A console's mirror-polished front hangs on two posts and shows no screw from ahead. Design the part that holds its left edge to the left post.

Datum: middle of the centre hole in the post's front face.
- Post: wall 2 mm, 36 mm of room behind the holes. Three 16 mm holes, at 0 and 390 mm above and below. The welded frame may be 3 mm too wide or too narrow.
- Front: 1.5 mm stainless 304, polished once this part is on it. Its side flange lies 12.5 mm outboard of the datum and is flat from 0.5 to 13 mm ahead of the post.
- Height free behind the front: 437 mm below the datum to 458 mm above.

The front is offered up 6 mm high, then lowered until its top rests on the roof. Squeezed foam behind it pushes it forward. Clean-room air, wiped with alcohol. 60 a year.

The part has to reach through three holes, drop 6 mm and hold the front back against its foam. I cut it from 2 mm 304, the same steel as the front it is welded to and polished with, and fold it once to an angle 820 mm long.

- One leg meets the flange 11 mm ahead of the post, on its flat part. The other leg's edge meets the post only when the front is pressed back; the foam holds it 0.4 mm off, with the noses against the back of the wall.
- Three noses are cut in one piece with that second leg. Raised 6 mm, each lies between 6 mm below and 3.5 mm above the hole's middle, so it passes. Lowered, it reaches 4 mm below the hole's edge, behind the wall.
- The throat is 2.4 mm for the 2 mm wall, and 2 mm chamfers lead it on.
- Lowered, the 2 mm neck still has 1.8 mm on each side in the hole, more than the 1.5 mm by which the frame's error shifts each post.
- The neck stands 0.4 mm above the hole's edge, and still 0.1 mm when the post is shifted by 1.5 mm, so the weight rests on the roof. If a hole lies higher than that, its neck carries some of the weight.

CAD program (OpenSCAD, mm):

```openscad
// Left front hook. An angle, stitch-welded by one edge to the front's flange; the other edge faces the post and carries the noses.

$fn = 96;

WIDTH = 600;
HALF = WIDTH / 2;
SKIN = 1.5;  // covers
GAUGE = 2;  // brackets and rails
TUBE_W = 25;
TUBE_T = 2;
FRAME_OUT = HALF - SKIN;
POST_X = FRAME_OUT - TUBE_W / 2;
FRONT_NOSE_PITCH = 390;
// deep and high before the post
FRONT_HOOK = [11, 820];
// the neck's edges from the hole's middle
FRONT_NECK = [-7.5, -2.5];
// long, and how far it hangs
FRONT_NOSE = [11, 4.5];
FRONT_THROAT = TUBE_T + 0.4;
FRONT_LEAD_IN = 2;

deep = FRONT_HOOK[0];
high = FRONT_HOOK[1];
under = FRONT_NECK[0];
over = FRONT_NECK[1];
long = FRONT_NOSE[0];
hang = FRONT_NOSE[1];

function arc(centre, r, from, to, steps = $fn / 4) =
    [for (i = [0 : steps])
        let (a = from + (to - from) * i / steps)
        centre + r * [cos(a), sin(a)]];

// Section of the folded sheet; the inside radius equals the gauge.
module fold() {
    edge = POST_X - FRAME_OUT;
    bend = [GAUGE / 2 - 2 * GAUGE, -deep + 2 * GAUGE];
    polygon(concat(
        [[edge, -deep]],
        arc(bend, 2 * GAUGE, -90, 0),
        [[GAUGE / 2, 0], [-GAUGE / 2, 0]],
        arc(bend, GAUGE, 0, -90),
        [[edge, -deep + GAUGE]]
    ));
}

// Side view of a nose; its root reaches into the angle.
module nose() {
    root = -GAUGE / 2;
    low = under - hang;
    c = FRONT_LEAD_IN;
    polygon([
        [root, under],
        [FRONT_THROAT, under],
        [FRONT_THROAT, low + c],
        [FRONT_THROAT + c, low],
        [long - c, low],
        [long, low + c],
        [long, over - c],
        [long - c, over],
        [root, over]
    ]);
}

union() {
    linear_extrude(high, center = true) fold();
    for (i = [-1 : 1])
        translate([0, 0, i * FRONT_NOSE_PITCH])
            rotate([90, 0, 90])
                linear_extrude(GAUGE, center = true) nose();
}
```
